Two ball bearings on a fixed hollow post are clamped and preloaded from the top. Design the part that does it and stays put.

Measure from the upper face of the top bearing's inner ring.
- Inner ring: 75 mm bore, about 81.4 mm outside. The seal and outer ring beside it turn, and mustn't be touched.
- Post: thread M75 x 1.5 from 3.2 to 13.2 mm, with a relief groove below it.
- A turning sleeve surrounds the place: bore 90 mm, up to 4.2 mm high. Above that there is free access from the side during assembly; later a tube of 106 mm bore closes it.
- Preload 600 N. The spacer between the inner rings is ground to suit, about 0.18 mm shorter than the one between the outer rings, so the preload is right once the inner rings and their spacer are drawn up tight. This is done by hand tool, and locked without harm to the post's thread.
- 60 a year.

A round nut of C45 does this, turned from bar or tube and then cross-drilled. The outside is 88 mm, which leaves 1 mm to the turning sleeve.

Its lower face stops at 81 mm and slopes back to the full diameter over 1 mm. So it presses the inner ring only and stands clear of the seal.

It is 12 mm high because the post's thread starts 3.2 mm up; about 8.8 mm stay engaged, ample for 600 N and the force that keeps the inner spacer tight. Slots in the top would serve too, but four radial holes of 5 mm for a pin spanner are quicker to drill. Their centres lie at 7.5 mm, just above the sleeve's edge, where the spanner reaches them.

At the same height an M4 thread goes through the 6.5 mm wall for a set screw with a brass pad, which locks the nut and spares the post's thread.

The model, in CadQuery:

```python
"""Ring nut."""

import cadquery as cq

lead_in = 0.5
edge = 1
main_bearing = (75, 95, 10)  # 61815
post_shoulder_d = 81
nut_d = 88
nut_h = 12
spanner_hole_d, spanner_hole_depth, spanner_angles, nut_screw_z = 5, 3, range(45, 360, 90), 7.5

nut = (
    cq.Workplane("XZ")
    .polyline([
        (main_bearing[0] / 2, 0),
        (post_shoulder_d / 2, 0),
        (nut_d / 2, edge),
        (nut_d / 2, nut_h - lead_in),
        (nut_d / 2 - lead_in, nut_h),
        (main_bearing[0] / 2, nut_h),
    ])
    .close()
    .revolve(360, (0, 0, 0), (0, 1, 0))
)

# four holes for a pin spanner, and the set screw that locks the nut
rim = cq.Workplane("YZ", origin=(nut_d / 2, 0, nut_screw_z))
spanner_hole = rim.circle(spanner_hole_d / 2).extrude(-spanner_hole_depth)
for angle in spanner_angles:
    nut = nut.cut(spanner_hole.rotate((0, 0, 0), (0, 0, 1), angle))
nut = nut.cut(rim.circle(4 / 2).extrude(-nut_h))

result = nut
```
